Needed: the motor pinion for the swivel axis of a robot, 400 a year.

Measure everything downward from the motor's flange face. The shaft is 22 mm in diameter from 6 to 58 mm, with a shoulder of 26 mm at 6 and a 6 mm key. Its end has an M8 thread and takes a washer 28 mm across and 3 thick. The wheel has module 2, 113 teeth and a pressure angle of 20 degrees. It lies between 72 and 88 mm, with its axis 140 mm from the motor's. The pair is to have 0.2 mm of backlash, half of it from each gear.

The casting leaves a radius of 34 mm round the teeth and has its floor at 92 mm. Peak torque on the shaft is 21 N m, in both directions, at up to 4,030 rpm. The gears run in oil.

A centre distance of 140 mm at module 2 makes 140 teeth in the pair, so this gear has 27. Its tip circle is 58 mm, inside the 68 mm room. The teeth run from 70 to 89 mm and overhang the wheel at both sides, so a small axial error costs no contact.

The wheel lies beyond the shaft's end, so the pinion is a long sleeve: a 42 mm hub on the full 52 mm of shaft, with the teeth at its foot. Below the shaft the bore opens to 30 mm and takes the washer and screw head inside the gear. That still leaves 9.5 mm under the tooth roots. Over the keyway the hub has 7.2 mm.

The 30 mm bore stops at 58.4 mm, 0.4 mm beyond the shaft's end, so that the washer clamps the hub against the shoulder. With the seat level with the shaft's end at 58 mm, a shaft that came out slightly long would take the washer and leave the pinion loose.

At 21 N m the teeth carry 21 / 0.027 = 780 N, which bends them at about 70 MPa. Wear matters more at this speed, hence 16MnCr5, case-hardened. The blank is turned and broached, the teeth are hobbed, and the bore is ground after hardening so that it runs true.

CAD program (build123d, mm):

```python
"""Swivel pinion. Heights below count up from the robot's foot, with the motor's flange face at 303. The solid stands with z = 0 at the teeth's lower end, 89 mm below that face, and z points up to the motor."""

import math
from collections import namedtuple
from build123d import *

X = Vector(1, 0, 0)
Z = Vector(0, 0, 1)
PITCH = {3: 0.5, 4: 0.7, 5: 0.8, 6: 1, 8: 1.25, 10: 1.5, 12: 1.75, 16: 2, 20: 2.5}  # ISO 261, coarse
KEY_DEPTH = {3: (1.8, 1.4), 4: (2.5, 1.8), 5: (3, 2.3), 6: (3.5, 2.8)}  # DIN 6885: in the shaft, in the hub
DRILL_POINT = 140
PRESSURE_ANGLE = 20
LEAD_IN = 0.5
RING_LEAD, RING_LEAD_ANGLE = 1.5, 20  # ISO 3601-2: the cone by which an O-ring enters its bore
RING_FLARE = RING_LEAD * math.tan(math.radians(RING_LEAD_ANGLE))
PRESS = 0.03
DRAW = 0.4  # the shaft stops this far short of the washer's seat, so that its screw clamps the hub
Holes = namedtuple("Holes", "at out d depth kind through", defaults=("drill", False))  # drill, tap, ream, flat or sink
Seat = namedtuple("Seat", "at out d depth cored fit sealed", defaults=(0, False, False))  # a bore, opened from the cored diameter; sealed: an O-ring enters it
Pad = namedtuple("Pad", "at out d high inner", defaults=(0,))  # a round face, cleared to that height
Flat = namedtuple("Flat", "at out along length width high")  # an open face
Pocket = namedtuple("Pocket", "at out along circles depth")  # its outline runs round the circles
BackSeat = namedtuple("BackSeat", "at out d width lead flare")  # a seat behind a narrower bore; at: its open end, which has a lead-in; out: toward its shoulder
Lead = namedtuple("Lead", "at out d sealed", defaults=(False,))  # the lead-in of a bore that is cut from its other end
Groove = namedtuple("Groove", "at out d")  # in a face, for an O-ring of that mean diameter


def polar(radius, angle):
    return radius * math.cos(math.radians(angle)), radius * math.sin(math.radians(angle))


def tap_drill(d):
    return round(d - PITCH[d] + 0.01, 1)


def point(frame, *p):
    return (frame * Pos(*p)).position


def way(frame, *v):
    return point(frame, *v) - frame.position


def stand(at, z, x=None):
    """The place of a piece whose own z points along z."""
    return Plane(at, x_dir=x, z_dir=z).location


class Turned:
    """A round piece. Steps are (diameter, from, to) or single corners (diameter, at), measured along its axis in the link; drilled names the bores that stay as drilled; recesses are grooves in the bore."""

    def __init__(self, axis, outside, inside=(), grooves=(), edge=LEAD_IN, drilled=(), recesses=()):
        self.start, self.edge, self.drilled = outside[0][1], edge, drilled
        self.outside, self.inside = ([(step[0], z - self.start) for step in steps for z in step[1:]] for steps in (outside, inside))
        self.grooves, self.recesses = ([(d, a - self.start, b - self.start) for d, a, b in cuts] for cuts in (grooves, recesses))
        self.length = self.outside[-1][1]
        self.place = axis * Pos(0, 0, self.start)

    def corners(self):
        """The half section as (radius, z), with a lead-in chamfer on each square outer corner."""
        bore = self.inside or [(0, 0), (0, self.length)]
        loop = [Vector(d / 2, z) for d, z in self.outside + bore[::-1]]
        loop = [p for p, q in zip(loop, loop[1:] + loop[:1]) if (p - q).length > 1e-6]
        out = []
        for before, here, after in zip(loop[-1:] + loop, loop, loop[1:] + loop[:1]):
            a, b = here - before, after - here
            size = min(self.edge, 0.4 * a.length, 0.4 * b.length)
            square = a.normalized().cross(b.normalized()).Z > 0.999 and here.X > 0 and size > 0.1 and 2 * here.X not in self.drilled
            out += [here - a.normalized() * size, here + b.normalized() * size] if square else [here]
        return [(p.X, p.Y) for p in out]

    def section(self):
        with BuildSketch(Plane.XZ) as half:
            Polygon(*self.corners(), align=None)
            for d, a, b in self.grooves:
                with Locations((d / 2, a)):
                    Rectangle(d, b - a, align=Align.MIN, mode=Mode.SUBTRACT)
            for d, a, b in self.recesses:
                with Locations((0, a)):
                    Rectangle(d / 2, b - a, align=Align.MIN, mode=Mode.SUBTRACT)
        return half.sketch

    def own(self, features):
        return within(self.place, features)


def within(place, features):
    """Features given in a link, as a piece at that place sees them."""
    back = place.inverse()
    seen = [f._replace(at=[point(back, p) for p in f.at] if isinstance(f.at, list) else point(back, f.at), out=way(back, f.out)) for f in features]
    return [f._replace(along=way(back, f.along)) if "along" in f._fields else f for f in seen]


class Spur(namedtuple("Spur", "module teeth start end backlash")):
    """The backlash is the pair's, and half of it comes off each gear's teeth."""

    @property
    def span(self):
        return self.start, self.end

    @property
    def tip(self):
        return self.module * (self.teeth + 2)

    def centres(self, other):
        return self.module * (self.teeth + other.teeth) / 2

    def meshing(self, wheel, bearing, turned=0.0):
        """How far this gear is turned to mesh with a wheel from which it lies at that bearing."""
        return bearing + 180 + (180 + (bearing - turned) * wheel.teeth) / self.teeth


def half_tooth(teeth, radius, thinner):
    """Half the angle that an involute tooth fills at a radius; radius and thinning are given in modules."""
    pressure = math.radians(PRESSURE_ANGLE)
    local = math.acos(min(1, teeth / 2 * math.cos(pressure) / radius))
    return (math.pi / 2 - thinner) / teeth + math.tan(pressure) - pressure - math.tan(local) + local


class Key(namedtuple("Key", "shaft width length middle")):
    """DIN 6885 A, on the +x side of its shaft."""

    def seat(self, piece):
        reach = (self.length - self.width) / 2
        return [Pocket((self.shaft / 2, 0, self.middle - piece.start), X, Z, [(-reach, 0, self.width / 2), (reach, 0, self.width / 2)], KEY_DEPTH[self.width][0])]

    def place(self, piece):
        return piece.place * stand((self.shaft / 2 - KEY_DEPTH[self.width][0], 0, self.middle - piece.start), X, Z)

    @property
    def reach(self):
        return self.shaft / 2 + KEY_DEPTH[self.width][1]


def tangents(circles):
    """The straight stretches of an outline that runs anticlockwise round circles."""
    lines = []
    for (x0, y0, r0), (x1, y1, r1) in zip(circles, circles[1:] + circles[:1]):
        angle = math.atan2(y1 - y0, x1 - x0) - math.acos((r0 - r1) / math.hypot(x1 - x0, y1 - y0))
        normal = Vector(math.cos(angle), math.sin(angle))
        lines.append((Vector(x0, y0) + normal * r0, Vector(x1, y1) + normal * r1))
    return lines


FOREARM_LENGTH = 795
UPRIGHT = Location()
Motor = namedtuple("Motor", "square length flange corner circle bolt spigot shaft shaft_length key tap")
BIG_MOTOR = Motor(130, 284, 14, 12, 145, 8, 110, 22, 58, Key(22, 6, 40, -33), 8)
SHAFT_SHOULDER = 6
CORD_DEPTH = 1.2
CORD_WIDTH = 2
MOTOR_1_FACE = 303
SWIVEL_BACKLASH = 0.2  # takes 0.27 of centre error, run-out and growth in the quench, and is 0.2 arcmin at the robot's swivel axis, as a 33:1 reducer follows the wheel
SWIVEL_TEETH, SWIVEL_PINION_TEETH = Spur(2, 113, 215, 231, SWIVEL_BACKLASH), Spur(2, 27, 214, 233, SWIVEL_BACKLASH)
MOTOR_1_X = -SWIVEL_TEETH.centres(SWIVEL_PINION_TEETH)
SWIVEL_TURN = Rot(0, 0, SWIVEL_PINION_TEETH.meshing(SWIVEL_TEETH, 180))
SWIVEL_PINION = Turned(Pos(MOTOR_1_X, 0, 0) * SWIVEL_TURN, [(SWIVEL_PINION_TEETH.tip, *SWIVEL_PINION_TEETH.span), (42, SWIVEL_PINION_TEETH.end, MOTOR_1_FACE - SHAFT_SHOULDER)],
                       [(30, SWIVEL_PINION_TEETH.start, MOTOR_1_FACE - BIG_MOTOR.shaft_length - DRAW), (BIG_MOTOR.shaft, MOTOR_1_FACE - BIG_MOTOR.shaft_length - DRAW, MOTOR_1_FACE - SHAFT_SHOULDER)])
WRIST_BACKLASH = 0.08  # on fixed, dowelled centres: takes 0.11 of error
SUN_TEETH, WRIST_TEETH = Spur(1, 28, 625, 635, WRIST_BACKLASH), Spur(1, 52, -170, -160, WRIST_BACKLASH)
INNER_SUN_TEETH = SUN_TEETH._replace(start=638, end=648)
WHEEL_END = INNER_SUN_TEETH.end - FOREARM_LENGTH
PINION_KEY = Key(14, 5, 18, 158)
WRIST_WHEEL = Turned(UPRIGHT, [(WRIST_TEETH.tip, *WRIST_TEETH.span), (28, WRIST_TEETH.end, WHEEL_END)], [(PINION_KEY.shaft - PRESS, WRIST_TEETH.start, WHEEL_END)], edge=0.3)


def outline(circles, plane=Plane.XY):
    """A sketch that runs round circles (x, y, radius)."""
    with BuildSketch(plane) as sketch:
        if len(circles) == 1:
            with Locations(circles[0][:2]):
                Circle(circles[0][2])
        else:
            lines = tangents(circles)
            with BuildLine():
                for (a, b), (c, _) in zip(lines, lines[1:] + lines[:1]):
                    Line(a, b)
                    TangentArc(b, c, tangent=b - a)
            make_face()
    return sketch.sketch


def polygon(corners, plane=Plane.XY):
    with BuildSketch(plane) as sketch:
        with BuildLine():
            Polyline(*[c[:2] for c in corners], close=True)
        make_face()
        for x, y, radius in (c for c in corners if len(c) > 2 and c[2]):
            fillet(sketch.vertices().sort_by_distance((x, y, 0))[0], radius)
    return sketch.sketch


def spun(corners, place=UPRIGHT, angle=360):
    """A solid of revolution through corners (radius, z, fillet)."""
    return place * Solid.revolve(polygon(corners, Plane.XZ).face(), angle, Axis.Z)


def drilled(holes):
    """The drill that goes first, and the depth of its full diameter."""
    if holes.kind == "tap":
        return tap_drill(holes.d), holes.depth + 2 * PITCH[holes.d]
    return (holes.d - 0.2, holes.depth + 1) if holes.kind == "ream" else (holes.d, holes.depth)


def hole_section(holes):
    """Half a hole, as (radius, z) under its mouth."""
    r, (drill, deep) = holes.d / 2, drilled(holes)
    if holes.kind == "sink":
        return [(0, 0), (r, 0), (0, -r)]
    mouth = [(0, 0), (r, 0), (r, -holes.depth)]
    if holes.through or holes.kind == "flat":
        return mouth + [(0, -holes.depth)]
    pilot = [(drill / 2, -holes.depth), (drill / 2, -deep)] if drill < holes.d else []
    return mouth + pilot + [(0, -deep - drill / 2 / math.tan(math.radians(DRILL_POINT / 2)))]


def cutters(feature):
    """What a feature takes away."""
    if isinstance(feature, Holes):
        hole = spun(hole_section(feature))
        return [stand(p, feature.out) * hole for p in feature.at]
    plane = Plane(feature.at, x_dir=feature.along if isinstance(feature, (Pocket, Flat)) else None, z_dir=feature.out)
    if isinstance(feature, (Seat, Lead)):
        r, (flare, lead) = feature.d / 2, (RING_FLARE, RING_LEAD) if feature.sealed else (LEAD_IN * 0.6,) * 2
        mouth = [(r + flare, 0), (r, -lead)] if isinstance(feature, Lead) or feature.fit else [(r, 0)]
        floor = [(r, -feature.depth), (0, -feature.depth)] if isinstance(feature, Seat) else [(0, -lead)]
        return [spun([(0, 0), *mouth, *floor], plane.location)]
    if isinstance(feature, BackSeat):
        r = feature.d / 2
        return [spun([(0, 0), (r + feature.flare, 0), (r, feature.lead), (r, feature.width), (0, feature.width)], plane.location)]
    if isinstance(feature, Groove):
        return [plane * ring(feature.d - CORD_WIDTH, feature.d + CORD_WIDTH, -CORD_DEPTH, 0)]
    if isinstance(feature, Pocket):
        return [Solid.extrude(outline(feature.circles, plane).face(), -feature.out * feature.depth)]
    if isinstance(feature, Flat):
        return [plane * Pos(-feature.length / 2, -feature.width / 2) * Solid.make_box(feature.length, feature.width, feature.high)]
    return [Solid.make_cylinder(feature.d / 2, feature.high if isinstance(feature, Pad) else feature.width, plane)]


def machine(*lists):
    """Cuts faces, seats and holes from the piece that is being built."""
    for features in lists:
        add([solid for feature in features for solid in cutters(feature)], mode=Mode.SUBTRACT)


def tooth_gaps(teeth, piece):
    """The ring of gaps that the hob leaves, from the start of the teeth to their end."""
    m, count = teeth.module, teeth.teeth
    root, top = count / 2 - 1.25, count / 2 + 1.1
    foot = max(root, count / 2 * math.cos(math.radians(PRESSURE_ANGLE)))
    arcs, edges = (foot, count / 2, top) if count < 60 else (foot, top), []
    for k in range(count):
        at = lambda radius, hand, k=k: Vector(polar(m * radius, 360 * k / count + hand * math.degrees(half_tooth(count, radius, teeth.backlash / 2 / m))))
        for hand in (-1, 1):
            edges += [Edge.make_three_point_arc(*[at(radius, hand) for radius in (a, (a + b) / 2, b)]) for a, b in zip(arcs, arcs[1:])]
            edges += [Edge.make_line(at(root, hand), at(foot, hand))] if foot > root else []
        edges += [Edge.make_line(at(top, -1), at(top, 1)), Edge.make_line(at(root, 1), at(root, -1, k + 1))]
    gaps = Face(Wire.make_circle(teeth.tip / 2 + m), [Wire(edges)])
    return Solid.extrude(Pos(0, 0, teeth.start - piece.start) * gaps, Z * (teeth.end - teeth.start))


def keyway(key, piece):
    return Pos(0, -key.width / 2, 0) * Solid.make_box(key.reach, key.width, piece.length)


def round_piece(piece, *cuts, teeth=None, key=None):
    """A turned blank with its hobbed teeth, its broached keyway and the holes and seats that follow."""
    with BuildPart() as part:
        revolve(piece.section(), Axis.Z)
        if teeth:
            add(tooth_gaps(teeth, piece), mode=Mode.SUBTRACT)
        if key:
            add(keyway(key, piece), mode=Mode.SUBTRACT)
        machine(*cuts)
    return part.part


def make_wrist_wheel():
    return round_piece(WRIST_WHEEL, teeth=WRIST_TEETH, key=PINION_KEY)


def ring(bore, outside, start, end):
    return spun([(bore / 2, start), (outside / 2, start), (outside / 2, end), (bore / 2, end)])


wheel = make_wrist_wheel()

result = round_piece(SWIVEL_PINION, teeth=SWIVEL_PINION_TEETH, key=BIG_MOTOR.key)
```
